Leading clamp body of a tool that steps along an 88.9 mm pipe. Origin on the pipe's axis at the rear face; u toward the closed side, v across.

- Drops over the pipe; two shoes, 32 x 25.3 mm thick, grip along v with 750 N each.
- Each side: 27 mm piston, 17.4 mm deep, axis through (−38.3, ±114.1), running inward at 18° to u; crank 17.3 mm thick, arms 38 and 7.5 mm, on a 6 mm pin at (−8, ±69); lid 2.5 mm, flush.
- Spring caps, 31 mm, close the mouths of the piston bores, each on two M4 screws 19.7 mm from the piston's axis; the outer screw at −v also holds the earth lead.
- Feed rods at (−8, ±129): 14 mm, collars 22 x 6 mm with 17 mm flats, nuts in front; 450 N together.
- Guide rods, 12 mm, at (55, −35) and (37, 53), each with an M4 screw.
- Flange feelers, 8 x 31 mm, in the front face at (−36.7, ±80).
- One 4 mm air tube joins both pistons.
- Light; 40 a year.

One horseshoe plate of 6061-T6, milled and anodised, carries everything. Crank, shoe and lid rooms, rod seats and tube groove all open to the rear face, so most of the work is one setting; the piston bores come in from the edges.

The plate is 33 mm thick: the shoe's room is 28 deep, and the piston bore's relief leaves 1.6 mm to the front face.

The shoes try to spread the horseshoe. At the closed side it is 30 mm wide, from radius 54 to 84. Counting only the 23 mm below the tube groove, 750 N at 69 mm gives about 16 MPa.

The bore is 28 mm wide for its first 43.8 mm and 27 beyond, so the piston's seal passes the crank's opening untouched. The feed rods' collars lie in pockets that key their flats and hold them while a nut is tightened. Small holes behind the crank pins let them be driven out.

Anodised all over, the clamp would have no sure earth against static, as the coating would insulate the earth lead's screw. That M4 thread, 9.5 mm deep, is therefore masked when the plate is anodised, and the screw joins the lead to bare metal.

CAD program (CadQuery, mm):

```python
"""Front clamp."""

from math import cos, radians, sin, sqrt, tan
import cadquery as cq

FRONT_CLAMP_T = 33
CLAMP_R, CLAMP_BORE_R, CREASE_V, JAW_U = 84, 54, 72, -3
CREASE_R = 6.5
JAW_TIP, JAW_TILT, JAW_FACE = (-50, 78), 18, 71
LOBE = ((21, 141), (0, 152))
ROD_AT = (-8, 129)
GUIDE_RODS = ((55, -35), (37, 53))
GUIDE_ROD_D = 12
GUIDE_ROD_SEAT = 20
ROD_END_D = 14
ROD_END_COLLAR = 22
ROD_END_SEAT = 6
ROD_END_FLATS, ROD_END_PLAY = 17, 0.15  # the flats lie in a pocket of the front clamp, which holds them against the nut's torque
BORE_ALONG, BORE_DEPTH, BORE_D, BORE_LEVEL, BORE_CHAMFER = 38, 67, 27, 17.4, 0.5
RELIEF_D, RELIEF_DEPTH, RELIEF_LEAD = 28, 43.8, 30  # the O-ring passes the crank's slot without touching
PIVOT_AT = (-8, 69)
PIVOT_D = 6
PIVOT_DEPTH = 30.2
KNOCK_OUT_D = 4
VENT_AT = 11
VENT_D = 5
CRANK_LONG = 38
CRANK_SHORT = 7.5
CRANK_HUB_D = 10
CRANK_NOSE = 8
CRANK_ROOM_SET = 2  # the crank's room is set off the pivot, and so breaks into the bore only at its relief
CRANK_LEAN, CRANK_OPEN, CRANK_TAKE_UP = 14, 23.3, 6  # degrees: as it stands on this pipe, to open, and on for a thin pipe or worn pads
SHOE_HALF = 16
SHOE_STEM = (-2.5, 12)
SHOE_BACK = 52
SHOE_TOP = 75.5
LID, LID_T, LID_SCREWS = ((23, 61), (23, 76), (18, 84), (9, 112), (-21, 116), (-29, 104), (-29, 72), (-12, 61)), 2.5, ((17.5, 68), (-23, 77))
CRANK_FLOOR = 20
SHOE_FLOOR = 28
CORNER_R = 3.2
SPRING_CAP_SCREW = (9, 17.5)
PORT_AT = (74.5, -8)
PILOT_DEPTH = 77.5
PILOT_D = 7
COLLET_BAY = ((33.5, 70.5), 14)
TUBE_WAY_R = 77.5
TUBE_WAY_W = 8.5
TUBE_WAY_DEPTH = 10
TUBE_WAY_END = 63
FEELER_AT = (12, -32)
FEELER_VALVE_D, FEELER_VALVE_LENGTH, FEELER_PLAY, FEELER_TUBE_WAY = 8, 31, 0.1, 6.5
CROWN_SCREW_ANGLE = -10
EDGE_SCREW_DEPTH = 27.5
LID_TAP = 6.5
SPRING_CAP_TAP = 9.5  # the outer thread at -v is masked when the plate is anodised: its screw earths the clamp
EDGE_TAP = 7.5
PORT_TAP = 6
GUIDE_SCREW_SINK = 7
TAP_PITCH = {3: 0.5, 4: 0.7, 5: 0.8, 6: 1, 10: 1.25, 20: 1.5}
LEAD_IN = 0.4


def polar(r, angle):
    return r * cos(radians(angle)), r * sin(radians(angle))


def facing(point, way):
    return cq.Plane(origin=point, normal=way)


def pegs(part, places, d, length):
    """Round holes that run down from each place."""
    for place in places:
        part = part.cut(cq.Workplane(place).circle(d / 2).extrude(-length))
    return part


def tapped(part, places, d, length):
    """Blind threads, drilled three pitches deeper."""
    part = pegs(part, places, d, length)
    return pegs(part, places, d - TAP_PITCH[d], length + 3 * TAP_PITCH[d])


def seated(part, places, d, depth, reamed=False):
    """Blind seats with a lead-in; a reamed one ends in a step, where the reamer stops short of the floor."""
    part = pegs(part, places, d, depth)
    if reamed:
        part = pegs(part, places, round(d - 0.2, 1), depth + 0.5)
    for place in places:
        part = part.cut(cq.Workplane(obj=cq.Solid.makeCone(d / 2 + LEAD_IN, d / 2, LEAD_IN, place.origin, place.zDir * -1)))
    return part


def outline(points, r=0):
    wire = cq.Wire.makePolygon([cq.Vector(*p) for p in points], close=True)
    if r:
        wire = wire.fillet2D(r, wire.Vertices())
    return cq.Workplane("XY").newObject([wire]).toPending()


def rim_place(z, angle, r):
    return facing((*polar(r, angle), z), (*polar(1, angle), 0))


INWARD, OUTWARD = cq.Vector(*polar(1, -JAW_TILT)), cq.Vector(*polar(1, 90 - JAW_TILT))


def in_bore(along, across=0, depth=BORE_LEVEL, side=1):
    """A point measured from the mouth of a lobe's piston bore."""
    p = cq.Vector(*JAW_TIP) + OUTWARD * (BORE_ALONG + across) + INWARD * along
    return cq.Vector(p.x, side * p.y, depth)


def bore_place(along, side, across=0, depth=BORE_LEVEL):
    """Z points out of the piston bore, X deeper into the plate."""
    return cq.Plane(origin=in_bore(along, across, depth, side), xDir=(0, 0, 1), normal=(-INWARD.x, -side * INWARD.y, 0))


def both_lobes(points, z, way=1):
    return [facing((p[0], side * p[1], z), (0, 0, way)) for side in (1, -1) for p in points]


def flat(p):
    return p.x, p.y


def piston_pin(turn=0):
    """The middle of the crank's long nose, with the crank turned so far toward open."""
    return cq.Vector(*PIVOT_AT) + cq.Vector(*polar(CRANK_LONG, 90 - JAW_TILT + CRANK_LEAN + turn))


def shoe_pin(turn=0):
    """The short arm lies square to the shoe at half of the whole swing."""
    return cq.Vector(*PIVOT_AT) + cq.Vector(*polar(CRANK_SHORT, turn - (CRANK_OPEN - CRANK_TAKE_UP) / 2))


CREASE, JAW = (sqrt(CLAMP_R ** 2 - CREASE_V ** 2), CREASE_V), (JAW_U, sqrt(CLAMP_BORE_R ** 2 - JAW_U ** 2))
SHOE_PIN = shoe_pin()
SHOE_STROKE = round((shoe_pin(CRANK_OPEN) - SHOE_PIN).y, 1)
SEALING_DEPTH = RELIEF_DEPTH + (RELIEF_D - BORE_D) / 2 / tan(radians(RELIEF_LEAD))
FRONT_PORT = flat(in_bore(*PORT_AT))
SPRING_CAP_HOLES = [(way * SPRING_CAP_SCREW[0], way * SPRING_CAP_SCREW[1]) for way in (1, -1)]


def horseshoe(thickness):
    lobe = [CREASE, *LOBE, flat(in_bore(0, JAW_FACE - BORE_ALONG)), JAW_TIP, JAW]
    other = [(u, -v) for u, v in reversed(lobe)]
    sketch = cq.Workplane("XY").moveTo(*lobe[0])
    for p in lobe[1:]:
        sketch = sketch.lineTo(*p)
    sketch = sketch.threePointArc((CLAMP_BORE_R, 0), other[0])
    for p in other[1:]:
        sketch = sketch.lineTo(*p)
    return (
        sketch.threePointArc((CLAMP_R, 0), CREASE)
        .close()
        .extrude(thickness)
        .edges("|Z")
        .filter(lambda e: abs(abs(e.Center().y) - CREASE_V) < 0.01)
        .fillet(CREASE_R)
    )


def shoe_pocket():
    left, right, head = SHOE_STEM[0], SHOE_STEM[1], SHOE_HALF + 1
    back, top = SHOE_BACK + SHOE_STROKE + 0.6, SHOE_TOP + SHOE_STROKE + 0.5
    points = [(-head - 14, 40), (head, 40), (head, back), (right, back + 3), (right, top), (left, top), (left, back + 3), (-head - 14, back + 3)]
    return outline(points, r=CORNER_R).extrude(SHOE_FLOOR)


def crank_pocket():
    swing = [flat(piston_pin(turn)) for turn in (-CRANK_TAKE_UP, 0, CRANK_OPEN / 2, CRANK_OPEN)]
    return (
        outline([(PIVOT_AT[0] - CRANK_ROOM_SET, PIVOT_AT[1]), *swing])
        .offset2D(CRANK_NOSE / 2 + 0.6)
        .extrude(CRANK_FLOOR)
        .moveTo(PIVOT_AT[0] + CRANK_SHORT / 2 - 1, PIVOT_AT[1])
        .slot2D(CRANK_SHORT - 2 + CRANK_HUB_D + 2, CRANK_HUB_D + 2)
        .extrude(CRANK_FLOOR)
        .moveTo(SHOE_STEM[0], SHOE_TOP)
        .circle(CRANK_NOSE / 2)  # leaves no thin web between the crank's room and the shoe's
        .extrude(CRANK_FLOOR)
    )


def lid_pocket(grow):
    return outline(LID, r=CORNER_R + 1).offset2D(grow).extrude(LID_T)


def clamp_plate(thickness):
    """The horseshoe, and in each lobe the rooms for piston, crank and shoe."""
    part = horseshoe(thickness)
    for room in (lid_pocket(0.2), crank_pocket(), shoe_pocket()):
        part = part.cut(room).cut(room.mirror("XZ"))
    wide, r = RELIEF_D / 2, BORE_D / 2
    bore = [(0, 0), (wide + BORE_CHAMFER, 0), (wide, -BORE_CHAMFER), (wide, -RELIEF_DEPTH), (r, -SEALING_DEPTH), (r, -BORE_DEPTH), (0, -BORE_DEPTH)]
    mouths = [bore_place(0, side) for side in (1, -1)]
    for mouth in mouths:
        profile = cq.Plane(origin=mouth.origin, xDir=mouth.xDir, normal=mouth.yDir * -1)
        part = part.cut(cq.Workplane(profile).polyline(bore).close().revolve(360, (0, 0), (0, 1)))
    part = tapped(part, [facing(mouth.toWorldCoords(hole), mouth.zDir) for mouth in mouths for hole in SPRING_CAP_HOLES], 4, SPRING_CAP_TAP)
    part = seated(part, both_lobes([PIVOT_AT], CRANK_FLOOR, -1), PIVOT_D, PIVOT_DEPTH - CRANK_FLOOR, reamed=True)
    part = pegs(part, both_lobes([PIVOT_AT], thickness), KNOCK_OUT_D, thickness)
    part = pegs(part, both_lobes([flat(in_bore(VENT_AT))], thickness), VENT_D, thickness - BORE_LEVEL)
    return tapped(part, both_lobes(LID_SCREWS, LID_T, -1), 3, LID_TAP)


def edge_place(a, b, along, depth, side=1):
    """A place on the plate's edge between two corners, a fraction along it."""
    way = cq.Vector(*b) - cq.Vector(*a)
    p = cq.Vector(*a) + way * along
    return facing((p.x, side * p.y, depth), (way.y, -side * way.x, 0))


FRONT_EDGE_SCREWS = [edge_place(*LOBE, 0.6, EDGE_SCREW_DEPTH, side) for side in (1, -1)] + [rim_place(EDGE_SCREW_DEPTH, CROWN_SCREW_ANGLE, CLAMP_R)]
FEELER_SEAT = flat(in_bore(*FEELER_AT))
FEELER_SCREWS = [bore_place(0, side, FEELER_AT[1]) for side in (1, -1)]


def rod_end_pockets():
    return (
        cq.Workplane("XY")
        .pushPoints([(ROD_AT[0], side * ROD_AT[1]) for side in (1, -1)])
        .rect(ROD_END_COLLAR + 0.5, ROD_END_FLATS + ROD_END_PLAY)
        .extrude(ROD_END_SEAT)
        .edges("|Z")
        .fillet(CORNER_R)
    )


def tube_way():
    """The groove that takes the air tubes from one lobe to the other, with bays in which the fittings' collets are reached."""
    end = polar(TUBE_WAY_R, TUBE_WAY_END)
    return (
        cq.Workplane("XY")
        .moveTo(FRONT_PORT[0], -FRONT_PORT[1])
        .lineTo(end[0], -end[1])
        .threePointArc((TUBE_WAY_R, 0), end)
        .lineTo(*FRONT_PORT)
        .offset2D(TUBE_WAY_W / 2)
        .extrude(TUBE_WAY_DEPTH)
        .pushPoints([(COLLET_BAY[0][0], side * COLLET_BAY[0][1]) for side in (1, -1)])
        .circle(COLLET_BAY[1] / 2)
        .extrude(TUBE_WAY_DEPTH)
    )


part = clamp_plate(FRONT_CLAMP_T)
part = pegs(part, both_lobes([ROD_AT], FRONT_CLAMP_T), ROD_END_D + 0.2, FRONT_CLAMP_T)
part = part.cut(rod_end_pockets())
part = seated(part, [facing((*p, 0), (0, 0, -1)) for p in GUIDE_RODS], GUIDE_ROD_D, GUIDE_ROD_SEAT)
part = (
    part.faces(">Z")
    .workplane(origin=(0, 0, FRONT_CLAMP_T))
    .pushPoints(GUIDE_RODS)
    .cboreHole(4.5, 8, GUIDE_SCREW_SINK, FRONT_CLAMP_T - GUIDE_ROD_SEAT)
)
part = pegs(part, [bore_place(0, side, PORT_AT[1]) for side in (1, -1)], PILOT_D, PILOT_DEPTH)
part = part.cut(tube_way())
ports = both_lobes([FRONT_PORT], TUBE_WAY_DEPTH, -1)
part = pegs(part, ports, 5, PORT_TAP)
part = pegs(part, ports, 4.2, BORE_LEVEL + 2 - TUBE_WAY_DEPTH)
part = tapped(part, FRONT_EDGE_SCREWS, 4, EDGE_TAP)
feelers = both_lobes([FEELER_SEAT], FRONT_CLAMP_T)
part = seated(part, feelers, FEELER_VALVE_D + FEELER_PLAY, FEELER_VALVE_LENGTH)
part = pegs(part, feelers, FEELER_TUBE_WAY, FRONT_CLAMP_T)
part = pegs(part, FEELER_SCREWS, 4, FEELER_AT[0])

result = part
```
